This arm holds the left rear caster out beside a robot's tray. It is the frame's outermost corner, so it will meet kerbs and door frames. On the tray's side wall sits a block 69.5 mm long fore and aft, 15 deep and 30 high, its centre 88 above ground. Each end of the block has two M5 threads, 7 above and below its centre and 7.5 out from the wall. The caster is held by one M10 bolt from above, and its top face is 107 above ground, 64 out from the wall and 8.75 behind the block's centre. Its 75 mm wheel trails by 25 and must swing all the way round. At worst the ground pushes up with 230 N while the wheel points outward. A post begins 112 above ground at the wall. Five a year, outdoors.

I make it a channel that straddles the block: a top plate 76 mm wide and 105 long, with a gusset folded down on each side. The inside is 70 mm, half a millimetre more than the block, for the bends and the paint. Two M5 screws through each gusset hold it.

At the caster's bolt the outward wheel gives 230 × 25 mm = 5.75 N m, about 9 MPa in a section 20 mm deep. Strength is no issue; I choose 3 mm S235 for the knocks.

The front gusset is 46 mm deep at the wall. The rear one, nearer the caster, stops level with the block's underside at 37 mm, so the wheel swings clear. Both taper to an 18 mm lip that closes the outer end. Over the caster the lip is notched to 13 mm, still deep enough to lie across the folding die. The lip is folded first, then the gussets. Powder coat keeps rust off.

The part in FreeCAD (millimetres):

```python
"""Left outrigger.

x runs to the rear, y from the outer end toward the tray, z up. The part's origin lies at the tray's wall, in the top face, 110 above ground and midway between the gussets. That is 0.25 ahead of the block's centre, as the rear gusset lies against the block.
The places of tray, block, caster and screws count from the robot's origin, on the ground midway between the drive wheels.
"""

import math

import FreeCAD as App
import Part
from FreeCAD import Vector

LEFT, RIGHT = SIDES = (-1, 1)
DOWN = Vector(0, 0, -1)
THICK = 3
CLEAR = {2: 2.2, 2.5: 2.7, 3: 3.4, 4: 4.8, 5: 5.5, 6: 7, 10: 10.5}  # M4 and M6 are coarse: they line up across bends
TRAY_HALF = 110
OUTRIGGER_X, OUTRIGGER_WIDE, OUTRIGGER_LONG, OUTRIGGER_TOP, OUTRIGGER_ROOT, OUTRIGGER_HEEL, OUTRIGGER_LIP = 267, 76, 105, 110, 46, 20, 18
OUTRIGGER_NOTCH = 13
STUB_DEEP = 15
STUB_HIGH = 30
STUB_Z = 88
STUB_SCREW_Z = 7
CASTER_X = 276
CASTER_Y = 174


def shifted(x, y, z):
    return {side: Vector(x, side * y, z) for side in SIDES}


# Each screw is the point where its head bears and the direction the head looks along.
OUTRIGGER = shifted(OUTRIGGER_X, TRAY_HALF, OUTRIGGER_TOP)
OUTRIGGER_SCREWS = {s: [(Vector(OUTRIGGER_X + e * OUTRIGGER_WIDE / 2, s * (TRAY_HALF + STUB_DEEP / 2), STUB_Z + z), Vector(e, 0, 0)) for e in SIDES for z in (-STUB_SCREW_Z, STUB_SCREW_Z)] for s in SIDES}
CASTER_WASHER = shifted(CASTER_X, CASTER_Y, OUTRIGGER_TOP)
CASTER_BOLTS = {s: [(CASTER_WASHER[s] + Vector(0, 0, 2), Vector(0, 0, 1))] for s in SIDES}


def slab(xs, ys, zs):
    """A box between two values on each axis."""
    (x0, x1), (y0, y1), (z0, z1) = xs, ys, zs
    return Part.makeBox(x1 - x0, y1 - y0, z1 - z0, Vector(x0, y0, z0))


def rounded(points):
    """A face with its corners at these (point, radius) pairs; radius 0 keeps a corner sharp."""
    corners = []
    for i, (point, radius) in enumerate(points):
        if not radius:
            corners.append((point, None, point))
            continue
        back = (points[i - 1][0] - point).normalize()
        ahead = (points[(i + 1) % len(points)][0] - point).normalize()
        angle = back.getAngle(ahead) / 2
        reach = radius / math.tan(angle)
        middle = point + (back + ahead).normalize() * (radius / math.sin(angle) - radius)
        corners.append((point + back * reach, middle, point + ahead * reach))
    edges = []
    for (start, middle, finish), following in zip(corners, corners[1:] + corners[:1]):
        if middle is not None:
            edges.append(Part.Arc(start, middle, finish).toShape())
        edges.append(Part.makeLine(finish, following[0]))
    return Part.Face(Part.Wire(edges))


def fold(corner, along, out, up, t, span, leg):
    """A flange at a right angle. corner lies where the outer faces would meet; the bend covers span on the axis along; leg is the flange's outline as (along, up), where a third number rounds that corner."""
    centre = corner + (up - out) * (2 * t) + along * span[0]
    middle = (out - up).normalize()
    ring = Part.Wire([
        Part.Arc(centre + out * (2 * t), centre + middle * (2 * t), centre - up * (2 * t)).toShape(),
        Part.makeLine(centre - up * (2 * t), centre - up * t),
        Part.Arc(centre - up * t, centre + middle * t, centre + out * t).toShape(),
        Part.makeLine(centre + out * t, centre + out * (2 * t)),
    ])
    bend = Part.Face(ring).extrude(along * (span[1] - span[0]))
    outline = [(span[0], 2 * t), (span[1], 2 * t), *leg]
    face = rounded([(corner + along * a + up * h, radius[0] if radius else 0) for a, h, *radius in outline])
    return [bend, face.extrude(out * -t)]


def pierce(screws, d, place, depth=10):
    """Cutters of the through holes for these screws in the piece that stands at place."""
    return [Part.makeCylinder(d / 2, depth + 1, point - place + out, out * -1) for point, out in screws]


X = Vector(1, 0, 0)
Y = Vector(0, 1, 0)

bend = 2 * THICK
half, end = OUTRIGGER_WIDE / 2 - bend, bend - OUTRIGGER_LONG
plate = slab((-half, half), (end, 0), (-THICK, 0))
flanges = []
shallow = OUTRIGGER_TOP - STUB_Z + STUB_HIGH / 2  # the rear gusset ends with the block, clear of the caster
for e, root, heel in ((-1, OUTRIGGER_ROOT, OUTRIGGER_HEEL), (1, shallow, STUB_DEEP)):
    gusset = [(0, root, 2), (-heel, root, 5), (-60, OUTRIGGER_LIP + 2, 5), (end - 2.5, OUTRIGGER_LIP, 2), (end - 2.5, 8), (end + 1, 8)]
    flanges += fold(Vector(e * OUTRIGGER_WIDE / 2, 0, 0), Y, Vector(e, 0, 0), DOWN, THICK, (end + 1, 0), gusset)
head, wide = CASTER_X - OUTRIGGER_X, OUTRIGGER_WIDE / 2
lip = [(half - 1, 8), (wide, 8), (wide, OUTRIGGER_LIP, 2), (head + 20, OUTRIGGER_LIP, 2), (head + 12, OUTRIGGER_NOTCH, 5), (head - 12, OUTRIGGER_NOTCH, 5), (head - 20, OUTRIGGER_LIP, 2), (-wide, OUTRIGGER_LIP, 2), (-wide, 8), (1 - half, 8)]
flanges += fold(Vector(0, -OUTRIGGER_LONG, 0), X, Vector(0, -1, 0), DOWN, THICK, (1 - half, half - 1), lip)
part = plate.multiFuse(flanges).removeSplitter()
holes = pierce(OUTRIGGER_SCREWS[LEFT], CLEAR[5], OUTRIGGER[LEFT])
holes += pierce(CASTER_BOLTS[LEFT], CLEAR[10], OUTRIGGER[LEFT])

result = part.cut(holes)
Part.show(result)
```
